This part closes the oil room on one side of a robot's wrist, over three spur gears, and forms the wrist's outer skin there. It seats through a 1 mm gasket on a rim that is round, 108 mm in radius, about the bending axis, with a neck 114 mm high running back to a round end centred 193 mm behind, and radii of 100 mm where the neck meets the round; eight M5 threads lie at 102 mm radius at 0, ±55 and ±110°, at 140 mm behind and 51 mm above and below, and at 244 mm behind. From the seating plane the gears reach 23 mm high, with tip radii of 72 mm on the axis and 42 mm at 110 and 190 mm behind it, and the middle one's hub, 52 mm across, reaches 26 mm; expect splashing oil, knocks and water spray, and plan for 400 a year.

A smooth dome sheds water and knocks, and every gram rides at the end of a long arm, so I cast it in A356. At 400 a year a sand pattern pays where a die would not.

The dome follows the rim's outline and draws in as it rises, to 37 mm, so it leaves the sand freely. The room inside is 31 mm high, 5 mm above the idler's hub, and leaves 6 mm of metal at the crown. Beside the two smaller gears it is tightest, just under 2 mm off the teeth. The rim is about 12 mm wide all round, for the gasket.

Screw heads on a curved dome would need long screws. Instead, eight notches of 16 mm are milled down to 7 mm above the seat. They are open to the outside, so a key reaches them, and the heads bear on flat metal. Behind each notch the room steps back to keep a 4 mm wall, so that none breaks through into the oil. At the three notches on the neck these steps are 27 mm high, and straight ones would tear the sand. So they have 1.5° of draft, which thickens them by 0.7 mm toward the crown; the rear gear's teeth still clear them by over 2 mm.

The model, in CadQuery:

```python
"""Gear cover."""

import math
import cadquery as cq


def polar(r, angle):
    return r * math.cos(math.radians(angle)), r * math.sin(math.radians(angle))


draft = 1.5  # degrees, on the steps behind the notches
cross_x = -190
gear_cheek = (108, 57)
cheek_waist = 100
cheek_heel = cross_x - 3
notch_d, notch_wall = 16, 4  # room for a screw's head in a cover, and the wall behind it
notch_floor = 7
screw_clear = 5.5  # ISO 273, M5
gear_dome, gear_room = [(-2, *gear_cheek), (14, 102, 55.5), (28, 85, 50), (37, 56, 32)], [(-3, 96, 45), (14, 90, 44.5), (26.5, 75, 43.5), (31, 56, 31)]


def rim_spots(cheek, inset):
    radius, neck = (size - inset for size in cheek)
    return [*(polar(radius, a) for a in range(-110, 111, 55)), (-140, neck), (cheek_heel - neck, 0), (-140, -neck)]


def cheek_wire(z, radius, neck):
    """An outline like the rim's: round about the bending axis, with a neck back to the rear gear."""
    waist_y = neck + cheek_waist
    waist_x = -math.sqrt((radius + cheek_waist) ** 2 - waist_y ** 2)
    angle = math.degrees(math.atan2(waist_y, -waist_x))
    x, y = polar(radius, 180 - angle)
    dx, dy = polar(cheek_waist, -(angle + 90) / 2)
    mid_x, mid_y = waist_x + dx, waist_y + dy
    return (
        cq.Workplane("XY", origin=(0, 0, z))
        .moveTo(cheek_heel, neck)
        .threePointArc((cheek_heel - neck, 0), (cheek_heel, -neck))
        .lineTo(waist_x, -neck)
        .threePointArc((mid_x, -mid_y), (x, -y))
        .threePointArc((radius, 0), (x, y))
        .threePointArc((mid_x, mid_y), (waist_x, neck))
        .close()
        .val()
    )


def cover_form(levels, ruled=False):
    """The cover as cast, its rim down, or the room in it."""
    return cq.Workplane(obj=cq.Solid.makeLoft([cheek_wire(*level) for level in levels], ruled))


def cover_room(dome, room, spots):
    # The steps behind the notches widen toward the crown, for draft
    r, low, high = notch_d / 2 + notch_wall, room[0][0], dome[-1][0]
    wide = r + (high - low) * math.tan(math.radians(draft))
    step = cq.Solid.makeCone(r, wide, high - low)
    steps = (
        cq.Workplane("XY", origin=(0, 0, low))
        .pushPoints(spots)
        .eachpoint(lambda loc: step.moved(loc))
    )
    return cover_form(room, True).cut(steps)


def cheek_cover(dome, room):
    high = dome[-1][0]
    notch_spots = rim_spots(dome[0][1:], 3)
    below = cq.Workplane("XY").box(800, 400, 20, centered=(True, True, False)).translate((0, 0, -20))
    notches = (
        cq.Workplane("XY", origin=(0, 0, notch_floor))
        .pushPoints(notch_spots)
        .circle(notch_d / 2)
        .extrude(high - notch_floor + 1)
    )
    holes = (
        cq.Workplane("XY", origin=(0, 0, -1))
        .pushPoints(rim_spots(gear_cheek, 6))
        .circle(screw_clear / 2)
        .extrude(high + 2)
    )
    return (
        cover_form(dome)
        .cut(cover_room(dome, room, notch_spots))
        .cut(below)
        .cut(notches)
        .cut(holes)
    )


result = cheek_cover(gear_dome, gear_room)
```
